- Holds the swivel bearings of a front castor under a robot's floor plate.
- Datum: the housing's lower face, 118 mm above the floor, on the swivel axis. A 2 mm ring on the castor's fork turns directly below it.
- Floor plate: 3 mm steel, its underside 12 mm above the datum, with a 36.5 mm hole on the axis. A rubber pad, 4 mm thick when squeezed, lies between plate and housing.
- Four M5 screws come down through plate and pad, evenly spaced on a 54 mm circle. They reach 7 mm below the pad.
- Castor stem: 12 mm, clamped through the inner rings of two sealed 6001 bearings (28 mm outside, 8 mm wide) and a loose spacer 17 mm across.
- Loads at the floor: 280 N upward, 33 mm off the axis, and 280 N level when the wheel strikes a sill.
- 80 a year; endless slow swivelling.

A level blow at the floor levers hard on the bearings, so their distance matters most.

- The housing is 40 mm long and rises through the plate's hole, which puts the bearings' middles 32 mm apart. The lower one sits 122 mm above the floor. The couple on them is (280 × 122 + 280 × 33) / 32 = 1,360 N; with the level blow itself added, the lower one sees about 1.6 kN, within a 6001's static rating of about 2.3 kN.
- The body is 36 mm across, which leaves 0.25 mm a side in the hole and 4 mm of wall around the bearings.
- A 23 mm waist leaves a 2.5 mm shoulder behind each outer ring and clears the spacer.
- The flange, 70 mm across, is 8 mm thick and fills the space between fork ring and pad. Its M5 holes are threaded right through, so the screws hold on 7 mm.
- I turn it from 6061 bar. The seats are bored 0.012 mm under size for a light press fit.

The part in CadQuery (millimetres):

```python
"""Castor housing."""

import math
import cadquery as cq

PRESS = 0.012  # a bearing seat is so much under size
B6001 = (12, 28, 8, 17.1)
CASTOR_HOUSING = dict(length=40, d=36, flange=70, flange_t=8, bearing=B6001, waist=23, circle=54, angles=(45, 135, 225, 315))


def polar(r, degrees):
    return r * math.cos(math.radians(degrees)), r * math.sin(math.radians(degrees))


def turned(profile):
    """Revolves (radius, z) corners about z."""
    return cq.Workplane("XZ").polyline(profile).close().revolve(360, (0, 0), (0, 1))


def flange_screws(housing):
    return [polar(housing["circle"] / 2, a) for a in housing["angles"]]


def bearing_housing(size):
    """A flanged housing for two bearings, with its flange on z = 0."""
    _, outside, width, _ = size["bearing"]
    length, seat, waist, r, flange, t, c = size["length"], (outside - PRESS) / 2, size["waist"] / 2, size["d"] / 2, size["flange"] / 2, size["flange_t"], 0.5
    return turned([(seat + c, 0), (flange - c, 0), (flange, c), (flange, t - c), (flange - c, t), (r, t), (r, length - c), (r - c, length), (seat + c, length),
                   (seat, length - c), (seat, length - width), (waist, length - width), (waist, width), (seat, width), (seat, c)])


result = (
    bearing_housing(CASTOR_HOUSING)
    .faces("<Z")
    .workplane(origin=(0, 0, 0))
    .pushPoints(flange_screws(CASTOR_HOUSING))
    .hole(5)
)
```
